A cupboard door's two hinges need something to screw to just behind the front post, because each mounting plate lies wholly behind it. Use the post's rear inner corner, at the hinge's mid-height, as datum: the plate lies flush with the post's inner side, and its four 3.5 mm wood screws enter 13 mm deep at 13 and 31 mm behind the post, 16 mm above and below; the post's rear face has 8 mm holes, 16 mm deep, 28 mm above and below and 10 mm outward from the plate's face. A side panel limits the room to 26.75 mm outward, and at the upper hinge a rail limits it to 20 mm from 28 mm above the datum. The door weighs about 1.3 kg, is 352 mm wide and stops on its hinges when open; 3,000 pieces a year, in a steamy room.

Screws that are pulled each time the door reaches its stop need solid wood, so this is beech. It is 20 mm thick: the 14 mm pilots leave 6 mm behind them, and the upper block just fits against the rail beside it.

The 45 mm depth puts 14 mm of wood behind the rear row of screws. Two dowel holes, 16 mm deep, enter the edge that lies against the post, and they would cross the front screws if they shared their height. At 28 mm from the middle, against the screws' 16 mm, about 7 mm of wood remains between them. An 80 mm height then leaves 8 mm beyond each dowel hole.

The block is a plain sawn piece with square edges, so it meets the post and the plate flat. A jig places the dowel holes and the four 2.5 mm pilots, which fix where the door hangs.

The part in CadQuery (millimetres):

```python
"""Hinge block. The hinge plate seats on z = 0; the edge at y = 0 lies against the post."""

import cadquery as cq

DEPTH = 438
POST = 44
HALF_Y = DEPTH / 2 - POST
SET_BACK = 2
FRONT_Y = SET_BACK - DEPTH / 2  # front face of the shut door, from the cupboard's middle
DOWEL_D = 8
DOWEL_HOLE = 16
PILOT_D = 2.5
HINGE_PILOT = 14
DOOR_T = 18
DOOR_Y = FRONT_Y + DOOR_T
PLATE_BACK = 37
PLATE_SCREWS = 32
PLATE_ROWS = 18  # to a second pair of screws, which takes the pull at the open stop
PLATE_SPOTS = [(x, y / 2) for x in (PLATE_BACK, PLATE_BACK + PLATE_ROWS) for y in (-PLATE_SCREWS, PLATE_SCREWS)]
BLOCK_L, BLOCK_W, BLOCK_T, BLOCK_DOWELS = 80, 45, 20, 56  # blocks behind the post carry the plates
BLOCK_PILOTS = [(up, DOOR_Y + back + HALF_Y) for back, up in PLATE_SPOTS]
SIDES = (-1, 1)

result = (
    cq.Workplane("XY")
    .box(BLOCK_L, BLOCK_W, BLOCK_T, centered=(True, False, False))
    .translate((0, 0, -BLOCK_T))
    .faces("<Y")
    .workplane(origin=(0, 0, -BLOCK_T / 2))
    .pushPoints([(s * BLOCK_DOWELS / 2, 0) for s in SIDES])
    .hole(DOWEL_D, DOWEL_HOLE)
    .faces(">Z")
    .workplane(origin=(0, 0, 0))
    .pushPoints(BLOCK_PILOTS)
    .hole(PILOT_D, HINGE_PILOT)
)
```
